On the side of a robot's elbow stands a steel plate that carries the user's hose and cable outlets. Its upper part needs a brace to the top of the housing.

The housing offers two bosses with M8 threads, 40 mm apart along the forearm. Their flat tops are the datum. The plate's outer face is vertical, 116 mm out from the line of the bosses, and has two M6 nuts, also 40 mm apart, 108 mm below the boss tops. Between them the housing is round, 139 mm in radius, with its axis 144 mm below the tops and 62 mm inboard of the bosses.

A snagged hose may pull outward with 100 N at the nuts. The brace is in the open, near welding, and is removed with ordinary keys. 300 a year.

The brace joins a level face to a vertical one, round a curved housing. One strip with two bends does it, laser-cut from 3 mm S235 and bent on the brake, then painted.

The top lies flat on the bosses for 38 mm. The strip then slopes down at 30° for 105 mm and turns by another 60° into a vertical leg on the plate. The slope passes the housing with about 28 mm to spare. Both bends have a 3 mm inside radius, equal to the sheet.

Width is 82 mm. If the strip took the 100 N pull alone, the moment at the upper screws would be 100 × 108 = 10.8 N m. The section there, less two 9 mm holes, is 64 mm wide: 10,800 / (64 × 3² / 6) = 113 MPa, half the yield.

The leg has 6.6 mm holes for the M6 screws. Two slots, 60 × 9 mm, lie in the slope.

The part in CadQuery (millimetres):

```python
"""Strap."""

import math
import cadquery as cq

CLEAR = {3: 3.4, 4: 4.5, 5: 5.5, 6: 6.6, 8: 9, 10: 11, 12: 13.5, 16: 17.5, 20: 22}


def polar(r, angle):
    return r * math.cos(math.radians(angle)), r * math.sin(math.radians(angle))


RISE = 230
BARREL_R = 139
SIDE_PLATE_Y = 175
STRAP_AT, STRAP_POSTS = (282, 62, RISE + BARREL_R + 5), (-20, 20)
SHEET, BEND = 3, 3
STRAP_WIDE, STRAP_FROM, STRAP_TOP, STRAP_SLOPE, STRAP_DROP, STRAP_SCREW_Z, STRAP_SLOT, STRAP_SLOT_AT = 82, 46, 38, 30, 250, 266, (60, 9), 44
STRAP_RAMP = (SIDE_PLATE_Y + SHEET - STRAP_FROM - STRAP_TOP - BEND) / math.cos(math.radians(STRAP_SLOPE))
STRAP_LEG = STRAP_AT[2] - STRAP_DROP - BEND - STRAP_RAMP * math.sin(math.radians(STRAP_SLOPE))


def around(at, r, angle):
    """The point in (x, z) at a radius and angle about a bend's axis."""
    x, z = polar(r, angle)
    return at[0] + x, at[1] + z


down = cq.Vector(polar(1, STRAP_SLOPE)[0], 0, -polar(1, STRAP_SLOPE)[1])
out = down.cross(cq.Vector(0, 1, 0))
first = (STRAP_TOP, -BEND)
second = around(first, STRAP_RAMP, -STRAP_SLOPE)
foot = second[1] - STRAP_LEG
outer = BEND + SHEET
ramp_angle = 90 - STRAP_SLOPE

strap = (
    cq.Workplane("XZ")
    .moveTo(0, SHEET)
    .lineTo(STRAP_TOP, SHEET)
    .threePointArc(around(first, outer, 90 - STRAP_SLOPE / 2), around(first, outer, ramp_angle))
    .lineTo(*around(second, outer, ramp_angle))
    .threePointArc(around(second, outer, ramp_angle / 2), around(second, outer, 0))
    .lineTo(second[0] + outer, foot)
    .lineTo(second[0] + BEND, foot)
    .lineTo(*around(second, BEND, 0))
    .threePointArc(around(second, BEND, ramp_angle / 2), around(second, BEND, ramp_angle))
    .lineTo(*around(first, BEND, ramp_angle))
    .threePointArc(around(first, BEND, 90 - STRAP_SLOPE / 2), (STRAP_TOP, 0))
    .lineTo(0, 0)
    .close()
    .extrude(STRAP_WIDE / 2, both=True)
)

post_holes = (
    cq.Workplane("XY")
    .pushPoints([(STRAP_AT[1] - STRAP_FROM, y) for y in STRAP_POSTS])
    .circle(CLEAR[8] / 2)
    .extrude(SHEET)
)
ramp = cq.Plane(origin=cq.Vector(first[0], 0, first[1]) + out * BEND, xDir=down, normal=out)
slots = (
    cq.Workplane(ramp)
    .pushPoints([(STRAP_SLOT_AT, y) for y in STRAP_POSTS])
    .slot2D(*STRAP_SLOT)
    .extrude(SHEET)
)
screw_holes = (
    cq.Workplane("YZ")
    .workplane(offset=second[0] + BEND)
    .pushPoints([(y, STRAP_SCREW_Z - STRAP_AT[2]) for y in STRAP_POSTS])
    .circle(CLEAR[6] / 2)
    .extrude(SHEET)
)

result = strap.cut(post_holes).cut(slots).cut(screw_holes)
```
